Worm gears high up on a press brake are fed with grease by hand gun. The inlet on the gear housing is hard to reach, so a short tube brings the nipple out to where the gun reaches it.

Sizes are along the tube, from the axis of the banjo eye that holds it.

- Eye: steel, made for brazing. Its socket is 10.1 mm wide, from 10 to 18 mm; a 6 mm way leads on.
- Nipple: thread M8 x 1, 5.5 mm long. Its seat must lie 60 mm out.
- The gun is pushed on and pulled off by hand, and may be leaned on.
- Surroundings: workshop air, oil and mill scale.
- Two go on each machine, 600 a year.

The tube joins a 10 mm socket to an M8 nipple 60 mm out. With 8 mm of it in the socket, it is 50 mm long.

I turn it from S235 bar, which brazes well, and have it zinc-plated after brazing, since the heat would spoil the zinc.

The shank is 10 mm, which leaves 0.05 mm a side for the solder. An M8 thread in that shank would have only 1 mm of wall round it, just where the gun is leaned on. So the last 11 mm are 13 mm thick, which gives 2.5 mm of wall, and the 8 mm deep thread lies wholly inside.

The bore is 7 mm from end to end. That is also the core hole for M8 x 1, so one drill makes both, and the shank keeps 1.5 mm of wall.

The part in CadQuery (millimetres):

```python
"""Grease tube."""

import cadquery as cq

GREASE_D = 8
GREASE_CORE = 7
GREASE_TUBE_L = 50
GREASE_SOCKET = (13, 11)
PILOT_LINE = (10, 1.5)


def make_grease_tube():
    """Brazed into a banjo eye; its other end is tapped for the nipple.

    z = 0 is the end in the eye's socket, 10 mm out from the eye's axis.
    """
    socket_d, socket_l = GREASE_SOCKET
    return (
        cq.Workplane("XY")
        .circle(PILOT_LINE[0] / 2)
        .extrude(GREASE_TUBE_L)
        .faces(">Z")
        .workplane()
        .circle(socket_d / 2)
        .extrude(-socket_l)
        # Tapped for a nipple; the core hole leads the grease on.
        .faces(">Z")
        .workplane()
        .cboreHole(GREASE_CORE, GREASE_D, 8)
    )


result = make_grease_tube()
```
